The pin of a watch buckle: it swings on the buckle's bar, goes through a hole in the strap and rests on the frame's far side. 1,500 a year, worn in sea water and against sleeves.

From the bar's axis:

- The bar is 1.8 mm across. The strap end around it is slotted 3.3 wide for the pin.
- The frame's far side runs from 9.5 to 12.0. It has a notch 3.3 wide whose floor lies 0.3 above the axis.
- The strap's holes are 3.6 long and 3.2 wide, with edges of soft silicone.

The buckled strap pulls with 100 N. Assume that all of it may press squarely down on the pin, anywhere between bar and rest. The pin must not take a set, and its end should not stick out past the frame.

As a beam held at the bar and at 9.5, the pin needs depth more than width. So I cut its side outline from 3 mm 316 plate by laser: depth can then vary freely, and the plate's thickness gives a width that passes the 3.2 holes and the notch.

The blade is 2.4 deep at the root and tapers to 1.3 at the nose. The worst place for 100 N is 6 mm out: 100 × 6 × 3.5/9.5 = 221 N mm on a 3 × 1.7 section, or 153 MPa. Annealed 316 yields at about 205.

The underside is flat from 9.0 on, at 0.3 above the axis, so it lies flat on the notch's floor. The nose ends at 11.8, just inside the frame, and is rounded.

The eye is 3.8 across with a 1.9 hole, drilled in a jig because it must swing freely on the bar. Tumbling rounds the laser's edges so that they don't cut the silicone.

The model, in CadQuery:

```python
"""Tongue."""

import cadquery as cq

BUCKLE_OPEN = 9.5
PRONG_L, PRONG_W, PRONG_ROOT, PRONG_TIP, PRONG_REST = 11.8, 3, 2.4, 1.3, 0.3  # for 100 N in the strap, half of ISO 6425's pull on the loop
PRONG_EYE = 3.8
PRONG_HOLE = 1.9


def tongue_outline():
    """Seen from the side: an eye, and a blade that tapers to a round nose."""
    top, nose = PRONG_EYE / 2 - 0.1, PRONG_REST + PRONG_TIP
    return (
        cq.Sketch()
        .polygon([
            (0, top - PRONG_ROOT),
            (BUCKLE_OPEN - 0.5, PRONG_REST),
            (PRONG_L, PRONG_REST),
            (PRONG_L, nose),
            (0, top),
            (0, top - PRONG_ROOT),
        ])
        .vertices(">X")
        .fillet(PRONG_TIP / 2 - 0.05)
        .reset()
        .circle(PRONG_EYE / 2)
        .clean()
    )


outline = tongue_outline()
tongue = (
    cq.Workplane("XY")
    .placeSketch(outline)
    .extrude(PRONG_W / 2, both=True)
    .faces(">Z")
    .workplane(origin=(0, 0, 0))
    .hole(PRONG_HOLE)
)

result = tongue
```
